- Purpose: hangs a gripper on the end of a robot's parallelogram arm and keeps it level.
- Datum: the axis of the lower wrist shaft, in the arm's middle plane.
- Two 4 mm shafts across, one at the datum and one 32 mm above it.
- Two lower arm beams run on the lower shaft, with 32 mm between their inner faces.
- One upper link, 4 mm thick, runs in the middle of the upper shaft, with a 10 mm long spacer on each side. It leaves toward the rear.
- The gripper's post, 24 mm wide and 8 thick, stands with its centre 16 mm ahead and its foot 18.5 mm below. It takes two M4 screws from beneath, 8 mm either side of the middle.
- The arm swings from 26 degrees below level to 47 above.
- Load: 3.2 N of weight and 0.21 N m forward.
- Yearly need: 2,000.

Two cheeks for the shafts and a floor for the post make a U. It can be sawn from 6063 channel, which avoids two bends and keeps the cheeks parallel.

It is 31 mm wide outside, so it has 0.5 mm to each arm beam. Walls of 3 mm leave 25 mm inside, which takes the 24 mm of link and spacers, and the post.

The cheeks are 24 mm deep and reach 4 mm behind the shafts. Front and back are open, so the link can swing.

Both cheeks are drilled in line, which keeps the shafts square. The 0.21 N m becomes a pair of forces at the shafts. They are largest with the arm at its top, 0.21 / (0.032 × cos 47°) = 9.6 N, which is little for 3 mm aluminium. The shaft holes are 4.1 mm. More holes follow on an 8 mm grid, some of them 8 mm wide. Outer hole edges are chamfered and the top corners rounded by 3 mm.

The model, in build123d:

```python
"""Wrist bracket."""

from build123d import *

PITCH, HOLE, BIG_HOLE, LEAD_IN = 8, 4.1, 8, 0.3
BRACKET_W, BRACKET_T, BRACKET_L, BRACKET_TOP, BRACKET_FLOOR, BRACKET_CORNER = 31, 3, 24, 36.5, -18.5, 3
UP = (Align.CENTER, Align.CENTER, Align.MIN)


def bracket_holes():
    """In the wrist bracket's cheeks: y, z, diameter."""
    return [(-i * PITCH, k * PITCH, BIG_HOLE if i == 1 and k % 2 else HOLE) for i in range(3) for k in range(-2, 5)]


foot, middle = BRACKET_FLOOR - BRACKET_T, -PITCH
with BuildPart() as part:
    with BuildSketch(Plane.YZ) as cheek:
        with Locations((middle, foot)):
            Rectangle(BRACKET_L, BRACKET_TOP - foot, align=(Align.CENTER, Align.MIN))
        fillet(cheek.vertices().group_by(Axis.Y)[-1], BRACKET_CORNER)
        for y, z, d in bracket_holes():
            with Locations((y, z)):
                Circle(d / 2, mode=Mode.SUBTRACT)
    extrude(amount=BRACKET_W / 2, both=True)
    chamfer([edge for face in part.faces().filter_by(Plane.YZ) for hole in face.inner_wires() for edge in hole.edges()], LEAD_IN)
    with Locations((0, middle, BRACKET_FLOOR)):
        Box(BRACKET_W - 2 * BRACKET_T, BRACKET_L, 2 * BRACKET_TOP, align=UP, mode=Mode.SUBTRACT)
        with GridLocations(2 * PITCH, 2 * PITCH, 2, 2):
            Hole(HOLE / 2, BRACKET_T)

result = part.part
```
